This is the tyre for the free-running wheels of a pool floor cleaner: four on each, 80,000 a year.

Everything is measured from the tyre's inner side, outward along the wheel's axle. The wheel is a polypropylene moulding. Its rim is 108 mm across and runs from 1 to 29 mm, with a ridge round it 1 mm high and about 3 wide at 14 mm. A cover disc 107.2 mm across sits on the rim's outer end, from 29 to 33 mm; its joint with the rim should not show. The axle must run 60 mm above the pool floor. The wheel arches leave room for a radius of 61 mm.

Out of the water a wheel carries 17 N. In use it turns at about 40 rpm on tiles, concrete or soft liner. It has to roll without slipping, must not mark the liner, and lives in chlorinated water and sun. Nobody will ever replace it separately.

Since it is never replaced, I mould the tyre over the wheel. That needs no glue or stretching, and the rim's ridge is locked into the rubber, so the tyre can't walk off sideways. A soft TPE grips tiles and spares a liner.

The crown is 120 mm across, which puts the axle at 60 mm. It lies at 14 mm, over the ridge, and the mould parts there. From the crown the tread falls to about 114 mm across near both edges, so the wheel can tilt a little without riding on a corner. The rubber is 5 mm thick over the ridge and 6 beside it.

Twenty lugs, 6 mm wide, stand on the outer half of the tread and stay just inside the crown's radius. Their roots lie 0.2 mm under the tread even at their outer ends, where it has fallen to a radius of 56.1 mm. With roots 1 mm further out, the last 1.3 mm of each lug would hang over a slit up to 0.8 mm high, which would need a knife edge in the mould and give the lug a place to tear. The tyre is 32 mm wide. It runs 3 mm past the rim's outer end as a lip round the cover disc, with a gap of 0.4 mm at its mouth and 0.3 at the rim, and hides the joint.

CAD program (CadQuery, mm):

```python
"""Tyre."""

import cadquery as cq

WHEEL_R, TYRE_W = 60, 32
TYRE_CROWN_Z, TYRE_EDGE_R = 14, 56.5
LUGS, LUG_W, LUG_R = 20, 6, 59.3
RIM_R = 54
RIM_Z = (1, 29)
RIM_OUTSIDE = [(RIM_R - 0.2, RIM_Z[0]), (RIM_R, TYRE_CROWN_Z - 1.5), (RIM_R + 1, TYRE_CROWN_Z - 1.2), (RIM_R + 1, TYRE_CROWN_Z + 1.2), (RIM_R, TYRE_CROWN_Z + 1.5), (RIM_R - 0.2, RIM_Z[1])]


def make_tyre():
    tyre = (
        cq.Workplane("XZ")
        .moveTo(TYRE_EDGE_R + 0.8, 1.6)
        .threePointArc((WHEEL_R, TYRE_CROWN_Z), (TYRE_EDGE_R, TYRE_W - 1))
        .polyline(
            [
                (TYRE_EDGE_R - 0.8, TYRE_W),
                (RIM_R, TYRE_W),
                (RIM_R - 0.1, RIM_Z[1]),
                *RIM_OUTSIDE[::-1],
                (RIM_R - 0.2, 0),
                (TYRE_EDGE_R - 0.6, 0),
            ],
            includeCurrent=True,
        )
        .close()
        .revolve(360, (0, 0), (0, 1))
    )
    # Lugs, rooted under the tread right to their outer ends
    lugs = (
        cq.Workplane("XY", origin=(0, 0, TYRE_CROWN_Z + 1))
        .polarArray(LUG_R - 1.7, 0, 360, LUGS)
        .rect(4.3, LUG_W)
        .extrude(TYRE_W - TYRE_CROWN_Z - 1.5, taper=1.5)
    )
    return tyre.union(lugs)


result = make_tyre()
```
